To read a glider's roll angle, a 16 mm rotary potentiometer has to be held in line with the end of a turning beam. Two M4 posts stand ready for its support, each 46 mm from the beam's axis and opposite each other, on a line 60° from horizontal. Their ends are level. The potentiometer has an M7x0.75 bush 7 mm long, with a washer and nut that take 2.5 mm, and a locating tab 0.9 × 2.4 mm that must sit 7.8 mm straight below the axis. Its shaft goes into a 6.1 mm hole in the beam, so the support should allow a little sideways adjustment. The load is just the sensor's 9 g and its slight friction. The place is dry, with other drive parts close by. One goes into each of 40 gliders a year.

With almost no load, this can be a flat strip between the two posts, laser-cut from 1.9 mm stainless 304 and deburred. There is nothing to bend or machine, and the steel needs no coating. The sheet, washer and nut together take 4.4 mm of the 7 mm bush.

The strip is 14 mm wide with round ends. On its own it would leave only 1.6 mm of metal beside the tab's hole, so a 28 mm disc in the middle widens it there and gives the sensor's body a full seat.

The middle hole is 7.3 mm for the M7 bush, and a 3 mm hole below takes the tab and stops the body turning. The post holes are 4.5 mm for M4 screws. The fitter can therefore shift the plate about 0.25 mm each way until the shaft turns freely, and then tighten it.

CAD program (CadQuery, mm):

```python
"""Pot plate. Carries the roll potentiometer."""

import math
import cadquery as cq

SHEET_2 = 1.9
CLEAR = {2: 2.4, 2.5: 2.9, 3: 3.4, 4: 4.5, 5: 5.5, 6: 6.6, 8: 9}  # ISO 273 clearance holes
POT_POST_R = 46
POT_POST_ANGLES = (60, 240)
POT_PLATE_R = 14
POT_TAB = 7.8
POT_BUSH = (7, 0.75, 7)


def polar(radius, angles):
    return [(radius * math.cos(math.radians(a)), radius * math.sin(math.radians(a))) for a in angles]


arm = cq.Workplane("XY").slot2D(2 * POT_POST_R + 14, 14, POT_POST_ANGLES[0]).extrude(SHEET_2)

plate = (
    cq.Workplane("XY")
    .circle(POT_PLATE_R)
    .extrude(SHEET_2)
    .union(arm)
    .faces(">Z")
    .workplane(origin=(0, 0, 0))
    .hole(POT_BUSH[0] + 0.3)
    .pushPoints([(0, -POT_TAB)])
    .hole(3)
    .pushPoints(polar(POT_POST_R, POT_POST_ANGLES))
    .hole(CLEAR[4])
)

result = plate
```
